Air enters and leaves a wafer box through a PTFE membrane, 25 mm across and 0.2 mm thick. The membrane tears easily and needs a hard case. The case is to be two equal pieces, one on each side of it, joined for good; design that piece.

- All air must go through the membrane, about 0.3 l/min either way at no more than 0.02 bar.
- The case is pressed into a soft ring with a 27.6 mm bore, which seals best on something 0.4 mm larger. Its lips stand 4 mm apart, and leave 24.6 mm open on one side and 26.6 mm on the other.
- The membrane must not flap or stretch.

It is washed, and ships at −20 to 60 °C. Two per box make 60,000 a year.

Two equal pieces need one tool. PC injection moulds finely and welds well to itself by ultrasound.

Each half is a shallow funnel, 28 across with a rim 2 high, so a pair fills the ring's 4 mm. Inside the rim a seat 0.07 deep takes the membrane's edge. Two seats leave 0.14 for a 0.2 membrane, which pinches it tight all round.

Half of the rim carries a ridge 0.4 high and the other half a groove for it. Turned face to face, each ridge meets the other piece's groove. This centres the halves to within 0.1 and starts the weld. A groove of the ridge's own size would give the weld no place to start, as the unpinched membrane holds the halves 0.2 − 0.14 = 0.06 apart. So the groove is only 0.27 deep, with a flat bottom and upright sides, and 0.8 wide like the ridge's foot. The ridge's tip stands 0.13 proud and touches before the membrane is pinched, and its section of 0.20 mm² melts into the groove's 0.22.

Six radial ribs end 0.3 from the joint plane, so the membrane bows by only about 0.2 before they hold it. The spout's bore is 4 across. At 0.3 l/min the air moves at 5000 / 12.6 ≈ 400 mm/s, which costs almost no pressure.

The part in CadQuery (millimetres):

```python
"""Filter capsule half. A ribbed funnel; two are welded rim to rim until they pinch the membrane. Half the rim has a ridge that melts into the other's groove."""

import cadquery as cq

CAPSULE_D = 28
MEMBRANE_D = 25
MEMBRANE_T = 0.2


r, seat, t = CAPSULE_D / 2, MEMBRANE_D / 2, 0.7 * MEMBRANE_T / 2
section = [(seat + 0.2, 0), (r, 0), (r, 2), (3.5, 2.3), (3.2, 4.5), (2, 4.5), (2.1, 1.1), (seat - 1.5, 0.8), (seat - 1.5, t), (seat + 0.2, t)]
body = cq.Workplane("XZ").polyline(section).close().revolve(360, (0, 0, 0), (0, 1, 0))


ridge = [(0.4, 0), (1.2, 0), (0.9, 0.4), (0.7, 0.4)]
groove = [(0.4, 0), (1.2, 0), (1.2, 0.27), (0.4, 0.27)]  # shallower, so that the ridge's tip touches first, with room for its melt


def half_ring(way, profile):
    points = [(-way * (seat + u), way * v) for u, v in profile]
    return cq.Workplane("XZ").polyline(points).close().revolve(180, (0, 0, 0), (0, 1, 0))


ribs = cq.Workplane("XY", origin=(0, 0, 0.3)).polarArray(7.3, 0, 360, 6).rect(8, 0.8).extrude(1)

result = body.union(half_ring(-1, ridge)).cut(half_ring(1, groove)).union(ribs)
```
